Subject: drive wheel axle, 600 a year. It takes torque from a reducer to the wheel and carries the wheel.

Stations are in mm from the robot's middle outward.
- Reducer output: a 19 mm bore with a keyway for a 6 x 6 x 20 key, from 137 to 161.
- Two 6205 bearings (25 mm bore), side by side from 170 to 200. Their inner rings must be held both ways.
- A lip seal for a 32 mm shaft, from 200.4 to 204.4.
- The housing ends at 204.5; keep at least 1 mm clear of it.
- The wheel's web is drawn on from outside and has to come off without opening the drive. Its inner face is at 210.

Peak torque is 60 N m. The tyre, centred at 202 with a radius of 75, brings 1.2 kN upward and 0.72 kN sideways. Greased for life.

The wheel has to come off alone, so the axle ends in a flange, 56 mm across and 7 thick, with six M6 threads on a 42 mm circle. The wheel centres on its outer 3 mm. At 8 kN a screw and a friction of 0.15, the joint holds 6 x 8 x 0.15 x 21 = 151 N m against 60.

Behind the flange come a 32 mm land for the seal, which is also the shoulder for the bearings, then the 25 mm seat. A circlip groove at its inner end shuts the rings in.

The worst bending is at the outer bearing: 1.2 kN x 9.5 mm + 0.72 kN x 75 mm = 65 N m, or 43 MPa on 25 mm. The 19 mm stub carries torque only. Under its keyway a 15.5 mm core remains, at 82 MPa.

C45 suits key and seal. Seats, groove and land are turned in one chucking, so they run true.

CAD program (CadQuery, mm):

```python
"""Axle."""

import cadquery as cq

UP = (0, 0, 1)
ASTERN = (1, 0, 0)
LEAD_IN = 0.5
SUN_OUT = 137
ARM_OUT = 164
HUB_BEARING = 170
STUB_D = 19
AXLE_FLANGE_D, AXLE_FLANGE_IN, AXLE_END, HUB_BOLTS = 56, 206, 213, 42
B6205 = (25, 52, 15)
SEAL = (32, 42, 4)
HUB_FACE = HUB_BEARING + 2 * B6205[2]
STUB_KEY = (6, 20, 3.5, 151)


def keyway(key, shaft_d):
    """A round-ended seat on the +x side of a shaft along z."""
    width, length, depth, z = key
    seat = cq.Plane(origin=(shaft_d / 2 - depth, 0, z), xDir=UP, normal=ASTERN)
    return cq.Workplane(seat).slot2D(length, width).extrude(depth)


AXLE_CLIP = (B6205[0], 23.9, 1.3, 1.2, HUB_BEARING - 1.3)


def clip_groove(clip):
    shaft, d, width, _, z = clip
    return cq.Workplane("XY", origin=(0, 0, z)).circle(shaft / 2 + 1).circle(d / 2).extrude(width)


stub_r = (STUB_D - 0.03) / 2
bearing_r = (B6205[0] + 0.01) / 2
seal_r = SEAL[0] / 2
flange_r = (AXLE_FLANGE_D - 0.05) / 2

# Radius and z round the turned piece; open corners get a lead-in.
outline = [
    (0, SUN_OUT + 3),
    (stub_r - LEAD_IN, SUN_OUT + 3),
    (stub_r, SUN_OUT + 3 + LEAD_IN),
    (stub_r, ARM_OUT),
    (bearing_r - LEAD_IN, ARM_OUT),
    (bearing_r, ARM_OUT + LEAD_IN),
    (bearing_r, HUB_FACE),
    (seal_r - LEAD_IN, HUB_FACE),
    (seal_r, HUB_FACE + LEAD_IN),
    (seal_r, AXLE_FLANGE_IN),
    (flange_r - LEAD_IN, AXLE_FLANGE_IN),
    (flange_r, AXLE_FLANGE_IN + LEAD_IN),
    (flange_r, AXLE_END - LEAD_IN),
    (flange_r - LEAD_IN, AXLE_END),
    (0, AXLE_END),
]

axle = (
    cq.Workplane("XZ")
    .polyline(outline)
    .close()
    .revolve(360, (0, 0, 0), (0, 1, 0))
    .cut(clip_groove(AXLE_CLIP))
    .cut(keyway(STUB_KEY, STUB_D))
    .faces(">Z")
    .workplane(origin=(0, 0, AXLE_END))
    .polarArray(HUB_BOLTS / 2, 0, 360, 6)
    .hole(6, AXLE_END - AXLE_FLANGE_IN)
)

result = axle
```
